Under the vacuum chamber of an electron microscope hangs a turbomolecular pump on a stainless tube, 108 mm outside and 102 mm inside, and this part joins the tube to the chamber at 5 × 10⁻⁶ mbar. The chamber's flat underside has a 102 mm bore and, concentric with it, six M6 threads 17 mm deep on a 134 mm circle; the joint lies inside a support ring and a platform that both leave a 156 mm opening, and must come apart for service. Pump and tube weigh about 9 kg, and a bellows 354 mm below the chamber face pulls sideways with 92 N, a moment of 32.6 N·m, on each of the 60 instruments built a year.

The joint must be tight, leave the pump's full passage open and weld cleanly to the tube. I turn it from 304L hollow bar, the same kind of metal as the tube, with the 102 mm bore already largely there.

At 148 mm outside diameter it passes the 156 mm opening with 4 mm all round. The six screws sit outside the seal, so their holes cannot leak. The bellows' moment loads the worst one with 32,600/(3 × 67) = 162 N, little for M6.

The face groove is 2.3 mm deep for a 3 mm O-ring, a squeeze of 23%. Its inner wall has the ring's own 110 mm bore, because the vacuum draws the ring inward and it needs support there.

On the back a socket 108.1 mm wide and 4 mm deep centres the tube for welding. In the 12 mm flange that leaves 8 mm between the tube's end and the sealing face, which helps to keep the face flat.

The model, in CadQuery:

```python
"""Pump flange, drawn upside down: its sealing face lies on z = 0, and z points down, away from the chamber."""

import cadquery as cq

pump_bore = 102
clear = {2: 2.4, 3: 3.4, 4: 4.5, 5: 5.5, 6: 6.6, 8: 9, 10: 11}


def groove_depth(cord):
    return round(0.76 * cord, 1)


def seal_groove(ring):
    """The groove of a face seal, in metal that lies above the plane; the ring hugs its inner wall."""
    bore, cord = ring
    return (
        cq.Workplane("XY")
        .circle((bore + 2.6 * cord) / 2)
        .circle(bore / 2)
        .extrude(groove_depth(cord))
    )


def make_pump_flange():
    flange = cq.Workplane("XY").circle(148 / 2).circle(pump_bore / 2).extrude(12)
    recess = cq.Workplane("XY").workplane(offset=8).circle(108.1 / 2).extrude(12 - 8)
    pump_screws = (
        cq.Workplane("XY")
        .polarArray(134 / 2, 90, 360, 6)
        .circle(clear[6] / 2)
        .extrude(12)
    )
    return flange.cut(recess).cut(seal_groove((110, 3))).cut(pump_screws)


result = make_pump_flange()
```
